A short shaft carries the overhung pinion of a rotary table and takes its drive from a reducer below. Datum: underside of the lower bearing, z up, in mm.

- Bearings: two 17 x 30 x 7, at z = 0 to 7 and 11 to 18. A spring loads the pair with 200 N, which must pass through the shaft from one inner ring to the other.
- Pinion: ground shank 8.03 x 16, its shoulder seating at z = 21.5. It is a press fit.
- Reducer shaft: 13.99 in diameter, enters from below, ends at z = -3.5. It must be gripped without play.
- Grip: a slit clamp ring, bore 16, 10 wide, middle at z = -13. A locating screw with a 2 mm point comes in from +X.
- The reducer's pilot begins at z = -21; stay above it.
- Peak load: 4 N m, and 740 N across the pinion at z = 26.75.
- Speed 1,000 rpm; 1,000 pieces a year.

One piece of 42CrMo4 does three jobs: sleeve, bearing journals and pinion socket. It is turned and drilled, then ground, and slit last, because a centre would spread a slit sleeve. The journals are ground first, between centres in the mouths of the bores. Each bore is then ground with the shaft held and trued on the journal at its other end, because any offset between them would show at the pinion. One holding can't reach them all: it would cover either the upper journal or the mouth of the sleeve.

The lower end is a sleeve with a 14 mm bore 16 mm deep and a wall of 1 mm. A 1 mm slit, 12 mm long, goes through both sides so that the ring can close it. A 2.2 mm hole takes the locating point.

Between the bearings a 20 mm collar, 4 mm long, carries the spring force from ring to ring. The 740 N acts 12.25 mm beyond the upper bearing's centre, 9.1 N m, which gives only 20 MPa in the 17 mm section with its 8 mm bore.

The pinion's shank lies inside the upper journal and widens it. That journal is therefore ground to 17.00 mm where the lower one is 17.01, and reaches its fit once the pinion is in. So the pinion goes in before the bearings.

The part in build123d (millimetres):

```python
"""Pinion shaft."""

from math import radians, tan
from build123d import *

LEAD = 0.5  # lead-in of bores, spigots and shaft ends
MOUTH = 0.3  # countersink of holes
ROOT_R = 0.5  # inside corners of pieces that are quenched
SLIP = 0.03  # clearance of a pilot, taken off the spigot
DRILL_POINT = 140
RING_Z = 17.5
RACE_RING_H = 4.5
GEAR_W, PINION_W = 9.5, 10.5
PINION_SHANK_D = 8
GEAR_Z = RING_Z - RACE_RING_H - GEAR_W
B6903 = (17, 30, 7, 21.2, 26)
JOURNAL_FIT = 0.01  # mean interference of a k5 journal in its bearing; the outer rings slide into H7 seats
SHOULDER_D = 20
SHAFT_D, CLAMP_BORE, CLAMP_D, CLAMP_W, SLIT_W, SLIT_L = 14, 16, 34, 10, 1, 12
SLEEVE_L = 10.5
DOG_HOLE_D = 2.2
BLOCK_H, BLOCK_ACCESS_Z = 42.5, 11
BLOCK_BEARING_Z = 24
PINION_COLLAR_H, PINION_BORE_L = 4, 16
PINION_SWELL = 0.01  # the upper journal is ground this much under its k5 size, and the pinion's shank widens it when pressed in
PINION_CLAMP_Z = BLOCK_ACCESS_Z + CLAMP_W / 2 - BLOCK_BEARING_Z
PINION_FOOT_Z = PINION_CLAMP_Z - SLEEVE_L
PINION_TEETH_Z = BLOCK_H - BLOCK_BEARING_Z + GEAR_Z - (PINION_W - GEAR_W) / 2
STANDING = (Align.CENTER, Align.CENTER, Align.MIN)


def section(*steps):
    """Half section of a turned piece from its corners (diameter, height) or (diameter, height, chamfer)."""
    points = [Vector(step[0] / 2, step[1]) for step in steps]
    outline = []
    for k, (step, point) in enumerate(zip(steps, points)):
        neighbours = points[k - 1], points[(k + 1) % len(points)]
        outline += [point + (other - point).normalized() * step[2] for other in neighbours] if len(step) > 2 else [point]
    with BuildSketch(Plane.XZ) as sketch:
        with BuildLine():
            Polyline(*outline, close=True)
        make_face()
    return sketch.sketch


def hole(*steps, point=False, mouth=MOUTH):
    """A hole from z = 0 down through its steps (diameter, depth), with a countersunk mouth; a blind one ends in the drill's point."""
    first, (last, depth) = steps[0][0], steps[-1]
    wall = [(first + 2 * mouth, 0), (first, -mouth)] if mouth else [(first, 0)]
    for k, (d, end) in enumerate(steps):
        wall += [(d, -steps[k - 1][1]), (d, -end)] if k else [(d, -end)]
    tip = depth + point * last / 2 / tan(radians(DRILL_POINT / 2))
    with BuildPart(mode=Mode.PRIVATE) as cutter:
        revolve(section((0, 0), *wall, (0, -tip)), Axis.Z)
    return cutter.part


def from_side(places, way, distance):
    """Places (across, height) on the upright face that looks along way, "+X", "-X" or "-Y", at a distance from the axis."""
    turn = {"+X": 0, "-X": 180, "-Y": -90}[way]
    return [Rot(0, 0, turn) * Pos(distance, across, z) * Rot(0, 90, 0) for across, z in places]


def drill(cutter, places):
    """The holes of one pattern, to be taken out of a piece."""
    return [place * cutter for place in places]


def circle_at(part, d, z):
    return [edge for edge in part.edges().filter_by(GeomType.CIRCLE) if abs(edge.radius - d / 2) + abs(edge.arc_center.Z - z) < SLIP]


def sleeve_cuts(foot, way):
    """The slit of a clamping sleeve that ends at the height foot, and the hole on the side way for the screw that locates its ring."""
    slit = Pos(0, 0, foot) * Box(CLAMP_D, SLIT_W, SLIT_L, align=STANDING, mode=Mode.PRIVATE)
    return [slit, *drill(hole((DOG_HOLE_D, CLAMP_BORE / 2), mouth=0), from_side([(0, foot + SLEEVE_L - CLAMP_W / 2)], way, CLAMP_BORE / 2))]


journal, low, high, floor = B6903[0] + JOURNAL_FIT, B6903[2], B6903[2] + PINION_COLLAR_H, PINION_FOOT_Z + PINION_BORE_L
upper = journal - PINION_SWELL
with BuildPart() as shaft:
    revolve(section((PINION_SHANK_D, floor), (SHAFT_D, floor), (SHAFT_D, PINION_FOOT_Z, MOUTH), (CLAMP_BORE - SLIP, PINION_FOOT_Z, MOUTH), (CLAMP_BORE - SLIP, PINION_CLAMP_Z),
                    (journal, PINION_CLAMP_Z + LEAD), (journal, low), (SHOULDER_D, low), (SHOULDER_D, high), (upper, high),
                    (upper, PINION_TEETH_Z, LEAD), (PINION_SHANK_D, PINION_TEETH_Z, LEAD)), Axis.Z)
    fillet(circle_at(shaft, SHAFT_D, floor), ROOT_R)
    add(sleeve_cuts(PINION_FOOT_Z, "+X"), mode=Mode.SUBTRACT)

result = shaft.part
```
